Please design the inner frame of a talking plush toy; we need 50,000 a year. Datum: head centre, x right, y back, z up, with y = 0 where the front shell's four 4.5 mm bosses meet the frame at (±17, ±21.5). Rear bosses clamp it at y = 1.4, and two more, 4.5 across, at (±27.5, −13.5), take its own 2 mm screws. The shell's inside is a near-ellipse, 71.8 × 59.8.

Behind: a cell, 43 × 30 × 8 on 0.5 tape, with 1.2 to swell. Its lid seats at y = 11.1, screws (−9.7, 20.6) and (9.7, −20.6).

In front: a motor, 24.4 across, axis (0, −14), on foam 0.65 thick, with a 6.2 rear bearing 0.5 proud. Its cap seats at y = −8.5, screws (±17.5, −14). The main board's back is at y = −5.5, screws (−18.5, −4.5) and (16.5, 14.3).

Leads pass at the right edge and the top. In a drop the motor pushes with 47 N, the cell with 39 N. Tools open along y only.

Everything mounts from the front or the back, so one plate with walls on both faces does the job and leaves a straight-opening tool. I mould it in ABS, 1.4 mm thick to fill the gap between the bosses, and 0.6 to 0.8 mm clear of the shell all round.

The cell's bay is 44 × 31 mm inside and 9.7 deep: tape, cell and swelling room. The motor's pocket has a 24.6 mm bore, and three short ribs, each 0.1 mm into the can, stop it rattling. A 0.4 mm recess leaves 0.55 mm behind the rear bearing. Walls stand on 0.7 mm root radii, because a drop bends them there.

Low collars round the shell bosses locate the plate, so the screws needn't. Two small posts prop the main board away from its screws. The leads' eyes are slit to the edge, so wires with plugs already on can be laid in sideways.

CAD program (CadQuery, mm):

```python
"""Carrier. Here y is measured from the middle of the head: the brief's y = 0, the plate's front face, is y = 3.5. x and z are the brief's."""

import math
import cadquery as cq

HEAD_W = 90
HEAD_H = 78
CROWN_N, CHEEK_N = 2.05, 2.3  # fullness of the upper and lower outline; 2 is an ellipse
FUR = 5  # backing and standing pile as one smooth layer
SOFT, WALL = 2, 2.1  # silicone layer and core wall
ROOM = FUR + SOFT + WALL
DRAFT = 1
BOSS_D, PILOT_D, CLEAR_D, LEAD_IN = 4.5, 1.6, 2.3, 0.3
RIB = 1
SHELL_SCREWS = [(x, z) for x in (-17, 17) for z in (-21.5, 21.5)]
PLATE_Y, PLATE_T, PLATE_GAP, THIN = 3.5, 1.4, 0.8, 1.2
WALL_ROOT_R, BOSS_ROOT_R = PLATE_T / 2, 0.5  # where walls and bosses stand on the plate
CARRIER_SCREWS = [(-27.5, -13.5), (27.5, -13.5)]
CELL_L, CELL_W, CELL_T, CELL_BOARD, CELL_TAPE, CELL_SWELL = 40, 30, 8, 3, 0.5, 1.2  # 803040 pouch
BAY_W, BAY_H, BAY_DEEP = CELL_L + CELL_BOARD + 1, CELL_W + 1, CELL_TAPE + CELL_T + CELL_SWELL
LID_Y, LID_SCREWS, LID_COLLAR = PLATE_Y + PLATE_T + BAY_DEEP, [(-9.7, 20.6), (9.7, -20.6)], 0.8
MOTOR_Z = -14
MOTOR_D = 24.4
MOTOR_BOSS_D = 6.2
BOSS_RELIEF = 0.4
CRUSH = 0.1
POCKET_D = 24.6
CAP_Y = -5
CAP_SCREWS = [(-17.5, MOTOR_Z), (17.5, MOTOR_Z)]
SIDE_EYE, TOP_EYE, EYE_MOUTH = (30.8, 0.8, 3, 16.4), (8.5, 22.5, 5, 3), 1.5  # slit eyes that hold the rear leads: x, z, width, height
MAIN_Y, MAIN_T = -3, 1
MOTOR_WAY_W = 5
MAIN_SCREWS = [(-18.5, -4.5), (16.5, 14.3)]
MAIN_POSTS, POST_D = [(-7, 15.8), (27.5, -6.5)], 2.6
SOCKETS = {"cell": (23.5, 6, 3, 90)}
FAR = 120


def fuller(n, depth):
    """The fullness that keeps a layer evenly thick at that depth under the fur."""
    r = HEAD_H / 2
    return 1 / (0.5 - math.log2(1 + (2 ** (0.5 - 1 / n) - 1) * r / (r - depth)))


def polar(angle, n):
    c, s = math.cos(math.radians(angle)), math.sin(math.radians(angle))
    r = (abs(c) ** n + abs(s) ** n) ** (-1 / n)
    return r * c, r * s


def outline(depth):
    """Points on the head's outline from the front, at that depth under the fur."""
    ring = [polar(t, fuller(CROWN_N if 0 < t < 180 else CHEEK_N, depth)) for t in range(-135, 225, 15)]
    a, c = HEAD_W / 2 - depth, HEAD_H / 2 - depth
    return [(a * u, c * v) for u, v in ring]


def across(y, x=0.0, z=0.0):
    """A workplane at y, seen from the front; it extrudes forward."""
    return cq.Workplane("XZ", origin=(x, y, z))


def rounded(w, h, r):
    return cq.Sketch().rect(w, h).vertices().fillet(r)


def post(x, z, y0, y1, d, draft=DRAFT):
    """A round boss along y, d across at y0, that grows toward y1 by its draft; it narrows if the draft is negative."""
    start, along, length = cq.Vector(x, y0, z), cq.Vector(0, y1 - y0, 0), abs(y1 - y0)
    if not draft:
        return cq.Workplane(obj=cq.Solid.makeCylinder(d / 2, length, start, along))
    return cq.Workplane(obj=cq.Solid.makeCone(d / 2, d / 2 + length * math.tan(math.radians(draft)), length, start, along))


def pilot(x, z, y0, y1):
    """A screw's cored hole with its lead-in."""
    lead_in = post(x, z, y0, y0 + math.copysign(2 * LEAD_IN, y1 - y0), PILOT_D + 2 * LEAD_IN, -45)
    return post(x, z, y0, y1, PILOT_D + 0.06, -0.6).union(lead_in)


def collars(y, places, amount):
    """Low rings that locate a piece on the bosses of another."""
    r = BOSS_D / 2 + 0.15
    return across(y).pushPoints(places).circle(r + RIB).circle(r).extrude(amount)


def roots(part, y, places, w, h):
    """The edges on the plate's face at y that lie within w by h around the places."""
    edges = []
    for x, z in places:
        box = cq.selectors.BoxSelector(
            (x - w / 2, y - 0.05, z - h / 2), (x + w / 2, y + 0.05, z + h / 2), boundingbox=True
        )
        edges += part.edges(box).vals()
    return part.newObject(edges)


rear = PLATE_Y + PLATE_T
ring = outline(ROOM + PLATE_GAP)
carrier = (
    across(PLATE_Y)
    .spline(ring, periodic=True, parameters=list(range(len(ring) + 1)), makeWire=True)
    .extrude(-PLATE_T)
)

# cell bay
bay_w, bay_h = BAY_W + 2 * THIN, BAY_H + 2 * THIN
carrier = carrier.union(across(rear).placeSketch(rounded(bay_w, bay_h, 1 + THIN)).extrude(-BAY_DEEP, taper=0.6))
carrier = roots(carrier, rear, [(0, 0)], bay_w + 0.5, bay_h + 0.5).fillet(WALL_ROOT_R)
carrier = carrier.cut(across(rear).placeSketch(rounded(BAY_W, BAY_H, 1)).extrude(-BAY_DEEP, taper=-0.6))
carrier = roots(carrier, rear, [(0, 0)], BAY_W + 0.5, BAY_H + 0.5).fillet(WALL_ROOT_R)
# the way out for the cell's lead
carrier = carrier.cut(across(rear, BAY_W / 2, SOCKETS["cell"][1]).rect(4 * THIN, 7).extrude(-BAY_DEEP, taper=-0.6))

for x, z in LID_SCREWS:  # the lid's bosses, tied to the bay
    carrier = carrier.union(post(x, z, LID_Y, rear, BOSS_D, 0.6))
    carrier = roots(carrier, rear, [(x, z)], BOSS_D + 1, BOSS_D + 1).fillet(BOSS_ROOT_R)
    tie = (
        across(rear, x, z - math.copysign(BOSS_D / 2 + 0.7, z))
        .rect(RIB + 0.2, 2 * THIN + 0.6)
        .extrude(2 * LID_COLLAR - BAY_DEEP, taper=0.6)
    )
    carrier = carrier.union(tie).cut(pilot(x, z, LID_Y, rear))

# motor pocket, with a slot for the leads
carrier = carrier.union(post(0, MOTOR_Z, CAP_Y + 0.2, PLATE_Y, POCKET_D + 2 * THIN))
carrier = roots(carrier, PLATE_Y, [(0, MOTOR_Z)], POCKET_D + 2 * THIN + 1, POCKET_D + 2 * THIN + 1).fillet(WALL_ROOT_R)
carrier = carrier.cut(post(0, MOTOR_Z, PLATE_Y, CAP_Y, POCKET_D, 0.6))
carrier = roots(carrier, PLATE_Y, [(0, MOTOR_Z)], POCKET_D + 0.5, POCKET_D + 0.5).fillet(WALL_ROOT_R)
carrier = carrier.cut(
    across(PLATE_Y, 0, MOTOR_Z + POCKET_D / 2).rect(MOTOR_WAY_W - 1, 4 * THIN).extrude(PLATE_Y - CAP_Y, taper=-1)
)
for turn in (30, 150, 270):  # crush ribs
    x, z = polar(turn, 2)
    r = (MOTOR_D + RIB) / 2 - CRUSH
    carrier = carrier.union(post(x * r, MOTOR_Z + z * r, PLATE_Y - 3, PLATE_Y, RIB, 0))
carrier = carrier.cut(post(0, MOTOR_Z, PLATE_Y + BOSS_RELIEF, PLATE_Y - 1, MOTOR_BOSS_D + 1))  # room for the rear bearing

screws = [(x, z, CAP_Y) for x, z in CAP_SCREWS] + [(x, z, MAIN_Y + MAIN_T) for x, z in MAIN_SCREWS]
for x, z, y in screws:
    carrier = carrier.union(post(x, z, y, PLATE_Y, BOSS_D))
carrier = roots(carrier, PLATE_Y, CAP_SCREWS + MAIN_SCREWS, BOSS_D + 1, BOSS_D + 1).fillet(BOSS_ROOT_R)
for x, z in MAIN_POSTS:
    carrier = carrier.union(post(x, z, MAIN_Y + MAIN_T, PLATE_Y, POST_D - 0.4))
carrier = roots(carrier, PLATE_Y, MAIN_POSTS, POST_D + 0.6, POST_D + 0.6).fillet(BOSS_ROOT_R)
for x, z, y in screws:
    carrier = carrier.cut(pilot(x, z, y, PLATE_Y))

carrier = carrier.union(collars(PLATE_Y, SHELL_SCREWS, THIN))  # they locate the front shell's bosses
carrier = carrier.union(collars(rear, CARRIER_SCREWS, -THIN))  # and it on the rear shell's

carrier = carrier.cut(across(rear).pushPoints(SHELL_SCREWS + CARRIER_SCREWS).circle(CLEAR_D / 2).extrude(PLATE_T))
for eye, mouth, centered in (
    (SIDE_EYE, (FAR, EYE_MOUTH), (False, True)),
    (TOP_EYE, (EYE_MOUTH, FAR), (True, False)),
):
    x, z, w, h = eye
    carrier = carrier.cut(across(rear, x, z).placeSketch(rounded(w, h, 1.2)).extrude(PLATE_T))
    carrier = carrier.cut(across(rear, x, z).rect(*mouth, centered=centered).extrude(PLATE_T))

result = carrier
```
